- Covers the circuit board that drives a drone's fertiliser spreader. The board sits on an upright plate inside a leg arch.
- Datum: the plate's outer face, at the board's centre.
- Board: 150 × 56 mm, its back 7 mm off the plate, 1.6 mm thick. Keep at least 8 mm free above it.
- Plate: M4 nuts at (±87, ±11), pressed in from behind, in holes 5.4 mm wide. All connectors leave through the plate, none through this part.
- Seal: 1.5 mm foam, to be held at 1 mm.
- Room: a leg tube crosses above, its lower edge 43 mm from the centre. Two screw heads under it reach down to 38.6 mm. The sloping tubes come within 97 mm of the centre at 18 mm above it.
- Rain, sun, fertiliser dust and a rinsing hose. Opened for repairs.
- 3,000 a year.

A closed shell that lives in sun and water, 3,000 times a year: I mould it in ASA with a 2.5 mm wall and 2° of draft.

The main body is 164 × 68 mm and 19 mm high, which clears the board's edges by 3 to 4 mm and gives 8.9 mm above it. Two raised areas give more: 14.9 mm under a 96 × 60 mm step and 18.9 mm under a round one 56 mm across. Five low ribs run over the rectangular step.

A flange carries the seal all round. It is 72 mm high and widens only at its ends into ears for the four screws, 188 mm overall, which just fits between the sloping tubes. Screws above and below the board would have run into the tube overhead.

Round each screw a knurled stainless sleeve is moulded into the flange: 7 mm outside, 4.5 mm inside and 3.5 mm long. It stands out by 1 mm, meets the plate and stops the foam there. An ASA foot, drafted from the same 7 mm, couldn't withstand a hard-turned screw. At 1.5 N m an M4 pulls about 1.9 kN, and outside the nut's 5.4 mm hole only 14 mm² of the foot would bear: some 140 MPa, where ASA yields near 50. The sleeve's square end bears on 16 mm²: some 120 MPa, where the aluminium plate yields near 190 and the steel above 200. The model draws the sleeves in one with the shell.

The model, in CadQuery:

```python
"""Driver cover. z = 0 is the flange's underside, 1 mm off the plate's outer face; z points away from the plate, y up."""

import cadquery as cq

BOTH = (-1, 1)
CLEAR = {2.5: 2.9, 3: 3.4, 4: 4.5, 5: 5.5, 6: 6.6, 8: 9}  # ISO 273 medium


def corners(a, b, centre=(0, 0)):
    return [(centre[0] + i * a, centre[1] + j * b) for i in BOTH for j in BOTH]


WALL, DRAFT = 2.5, 2
GASKET_SEATED = 1
SLEEVE_D = 7  # knurled stainless sleeves, moulded into the flange and drawn in one with it
BOX = (164, 68)
BOX_H = 19
BOX_HOLES = corners(87, 11)
BOX_LID_X, BOX_LID, BOX_LID_H, BOX_CAP_X, BOX_CAP_D, BOX_CAP_H = 30, (96, 60), 25, -50, 56, 29


def outline(points, radius):
    """A polygon with rounded corners."""
    return cq.Sketch().polygon(points + points[:1]).vertices().fillet(radius).reset()


def mirrored(points):
    """A half outline with its mirror image across the second axis."""
    return points + [(-u, v) for u, v in points[::-1] if u]


def rounded(size, radius, inset=0):
    return cq.Sketch().rect(size[0] - 2 * inset, size[1] - 2 * inset).vertices().fillet(radius - inset).reset()


def dome(x, shape, height, edge):
    """A drafted body on z = 0 with a rounded top edge."""
    return (
        cq.Workplane("XY", origin=(x, 0, 0))
        .placeSketch(shape)
        .extrude(height, taper=DRAFT)
        .faces(">Z")
        .edges()
        .fillet(edge)
    )


def stepped_body(inset=0):
    """The box, its lid and its cap; with inset, the room inside a shell of that wall."""
    box = dome(0, rounded(BOX, 9, inset), BOX_H - inset, 3 - inset)
    lid = dome(BOX_LID_X, rounded(BOX_LID, 9, inset), BOX_LID_H - inset, 4 - inset)
    cap = dome(BOX_CAP_X, cq.Sketch().circle(BOX_CAP_D / 2 - inset), BOX_CAP_H - inset, 6 - inset)
    return box.union(lid).union(cap)


def at_screws(diameter):
    """Cylinders round the screws, from the seated gasket's underside to the flange's top."""
    return (
        cq.Workplane("XY", origin=(0, 0, -GASKET_SEATED))
        .pushPoints(BOX_HOLES)
        .circle(diameter / 2)
        .extrude(GASKET_SEATED + WALL)
    )


def driver_rim():
    x, y = BOX[0] / 2 + 2, BOX[1] / 2 + 2
    ear = [half + 7 for half in BOX_HOLES[-1]]
    return outline(mirrored([(x, -y), (ear[0], -ear[1]), (ear[0], ear[1]), (x, y)]), 8)


# A shell, open at z = 0, whose flange presses a gasket as far as the sleeves round its screws allow.
cover = (
    cq.Workplane("XY")
    .placeSketch(driver_rim())
    .extrude(WALL, taper=1)
    .union(stepped_body())
    .union(at_screws(SLEEVE_D))
    .cut(stepped_body(WALL))
    .cut(at_screws(CLEAR[4]))
)

ribs = (
    cq.Workplane("XY", origin=(BOX_LID_X, 0, BOX_LID_H))
    .rarray(14, 1, 5, 1)
    .slot2D(46, 2, 90)
    .extrude(2, taper=5)
)

result = cover.union(ribs)
```
